A quadcopter lands on the ends of its four arms. Design the foot that closes each end and guides the motor leads into it. Heights count from the ground, distances outward from the motor axis.

- Arm: square tube 22 mm, wall 1.5 mm, underside at 19 mm, ending at 26 mm.
- Motor plates, 3 mm thick, lie on and under the tube and reach to 20 mm. A 7 mm post crosses the tube upright at 15 mm.
- Three leads of 3.5 mm, stacked at 3.6 mm pitch, come down beside the tube, turn and run back inside it. They arrive on the left at two arms and on the right at the others; one foot must suit all.
- The craft weighs up to 151 N and may land on one foot first.
- It must stay on in a hard landing, on grass or stone. 2,000 a year.

The foot must give on stone and still grip the tube, so it is TPU, and 2,000 a year of this hollow shape pay for an injection mould.

Two tongues, 18 mm wide and about 3 mm thick, reach 21 mm into the tube. The motor post passes through both and pins the foot. Outside, two cheeks grip the tube's flanks with 0.3 mm of squeeze. They leave top and bottom free as far as 22 mm, so the motor plates lie directly on the tube.

Beyond the tube's end is a chamber where the leads turn. An 11.5 mm hole passes through both flanks and takes the 10.7 mm stack from either side, so one shape fits all arms.

The leg tapers to a sole of 7.5 x 8 mm. The whole 151 N on one sole is about 2.5 MPa. A side core hollows the leg from the arm's side and leaves walls of about 2.5 mm and a sole of 3 mm. The moulding still cools unevenly: above and below the lead chamber the TPU is about 7 mm thick. These two blocks set the cooling time and may sink a little, where nothing has to fit. The outline has 1° of draft toward each flank, the way the mould opens. The post's holes in the tongues run upright, across both this way and the side core's, so they are punched after moulding, 7.2 mm wide, through the free top and bottom.

The model, in CadQuery:

```python
"""Foot."""

import math
import cadquery as cq

PLATE_T, TUBE, BELLY_Z = 3, 22, 16
BAY_Z = BELLY_Z + PLATE_T
ARM_Z = BAY_Z + TUBE / 2
ROOF_Z = BAY_Z + TUBE
TUBE_WALL = 1.5
TUBE_TIP = 26
MOTOR_PCD = 30
POST_D = 7
FOOT_WALL, FOOT_GRIP, FOOT_DRAFT = 2, 0.3, 1
FOOT_CHEEK, FOOT_MOUTH, FOOT_SHOULDER, FOOT_TIP, FOOT_ROOM = 8, 22, 39, 48, 38.5
LEG_ROOT, SOLE_IN, SOLE_OUT, SOLE_W = 25, 21.5, 29, 8
FOOT_FACET, FOOT_TIP_W = 7, 10
LEG_HOLLOW, LEG_HOLLOW_R, LEG_WALL, TIP_ROOM = [(2.5, 3), (9, 16.5)], 1, 3, (6, 7)  # coring
TONGUE_FROM, TONGUE_W, TONGUE_T, TONGUE_PLAY = 5, 18, 3, 0.1  # two tongues reach into the tube, and the outer motor post pins them
LEAD_HOLE_U, LEAD_HOLE_D = 32.5, 11.5


def rounded_rect(width, height, radius):
    return cq.Sketch().rect(width, height).vertices().fillet(radius)


def symmetric(half):
    return half + [(-x, y) for x, y in reversed(half)]


def foot_room():
    """What the mould's side core forms: the socket round the two tongues, the room for the leads to turn in, and the hollow of the leg."""
    grip, outer = TUBE - FOOT_GRIP, TUBE / 2 - TUBE_WALL - TONGUE_PLAY
    inner, lean = outer - TONGUE_T, (TUBE_TIP - TONGUE_FROM) * math.tan(math.radians(FOOT_DRAFT))
    tongue = [(TONGUE_FROM, inner + lean), (TUBE_TIP, inner), (TUBE_TIP, outer), (TONGUE_FROM + 2, outer), (TONGUE_FROM, outer - 0.8)]  # with a lead-in
    flank = [(0, -grip / 2 - 0.8), (FOOT_CHEEK, -grip / 2 - 0.8), (FOOT_CHEEK + 2, -grip / 2), (FOOT_MOUTH, -grip / 2)]  # with a lead-in

    socket = cq.Workplane("XY", origin=(0, 0, ARM_Z)).box(TUBE_TIP, grip, grip, centered=(False, True, True))
    mouth = (
        cq.Workplane("XY", origin=(0, 0, ARM_Z))
        .polyline(flank + [(x, -y) for x, y in reversed(flank)]).close()
        .extrude(TUBE / 2 + 2 * FOOT_WALL, both=True)
    )
    tongues = (
        cq.Workplane("XZ", origin=(0, 0, ARM_Z))
        .polyline(tongue).close()
        .polyline([(x, -z) for x, z in reversed(tongue)]).close()
        .extrude(TONGUE_W / 2, both=True)
    )
    lead_room = (
        cq.Workplane("YZ", origin=(TUBE_TIP, 0, ARM_Z))
        .placeSketch(rounded_rect(TONGUE_W, 2 * inner, 2))
        .extrude((FOOT_ROOM - TUBE_TIP) / math.cos(math.radians(FOOT_DRAFT)), taper=FOOT_DRAFT)
    )
    tip_room = (
        cq.Workplane("YZ", origin=(FOOT_ROOM, 0, ARM_Z))
        .placeSketch(
            rounded_rect(TONGUE_W - 1, 2 * inner - 1, 2),
            rounded_rect(*TIP_ROOM, 2).moved(cq.Location((0, 1.5, FOOT_TIP - FOOT_WALL - FOOT_ROOM))),
        )
        .loft()
    )

    hollow = symmetric(LEG_HOLLOW)
    leg = (
        cq.Workplane("YZ")
        .placeSketch(cq.Sketch().polygon(hollow + hollow[:1]).vertices().fillet(LEG_HOLLOW_R))
        .extrude(FOOT_TIP)
    )
    leg_side = (
        cq.Workplane("XZ")
        .polyline([(0, 0), (SOLE_OUT - LEG_WALL, 0), (FOOT_TIP - LEG_WALL, ARM_Z - 2), (0, ARM_Z - 2)]).close()
        .extrude(TUBE, both=True)
    )
    return socket.union(mouth).cut(tongues).union(lead_room).union(tip_room).union(leg.intersect(leg_side))


half, top, under = TUBE / 2 + FOOT_WALL, ROOF_Z + FOOT_WALL, BAY_Z - FOOT_WALL

side = [
    (FOOT_CHEEK, BAY_Z), (FOOT_MOUTH - 0.5, BAY_Z), (FOOT_MOUTH - 0.5, under), (LEG_ROOT, under - 1.5), (SOLE_IN, 0), (SOLE_OUT, 0), (FOOT_TIP, ARM_Z - 2),
    (FOOT_TIP, top - FOOT_FACET), (FOOT_TIP - FOOT_FACET + 2, top), (FOOT_MOUTH - 0.5, top), (FOOT_MOUTH - 0.5, ROOF_Z), (FOOT_CHEEK, ROOF_Z),
]
middle = cq.Wire.makePolygon([cq.Vector(x, 0, z) for x, z in side], close=True)
# the draft keeps the inside corners sharp
cheek = middle.offset2D(-half * math.tan(math.radians(FOOT_DRAFT)), "intersection")[0].translate(cq.Vector(0, -half, 0))
foot = cq.Workplane(obj=cq.Solid.makeLoft([middle, cheek], True)).mirror("XZ", union=True)

front = (
    cq.Workplane("YZ")
    .polyline(symmetric([(SOLE_W / 2, 0), (half, BAY_Z), (half, ROOF_Z), (half - 1.5, top)])).close()
    .extrude(FOOT_TIP)
)
flank = [(0, -half), (FOOT_SHOULDER, -half), (FOOT_TIP, -FOOT_TIP_W / 2)]
plan = (
    cq.Workplane("XY")
    .polyline(flank + [(x, -y) for x, y in reversed(flank)]).close()
    .extrude(top)
)
foot = foot.intersect(front).intersect(plan)

# the tongues stand out past the cheeks
tongues = (
    cq.Workplane("XY", origin=(TONGUE_FROM, 0, ARM_Z))
    .box(FOOT_CHEEK, TONGUE_W, TUBE - 2 * TUBE_WALL, centered=(False, True, True))
)
foot = foot.union(tongues).cut(foot_room())

post_hole = (
    cq.Workplane("XY", origin=(MOTOR_PCD / 2, 0, ARM_Z))
    .circle(POST_D / 2 + TONGUE_PLAY)
    .extrude(TUBE / 2, both=True)
)
lead_hole = (
    cq.Workplane("XZ", origin=(LEAD_HOLE_U, 0, ARM_Z))
    .circle(LEAD_HOLE_D / 2)
    .extrude(1.5 * half, both=True)
)

result = foot.cut(post_hole).cut(lead_hole)
```
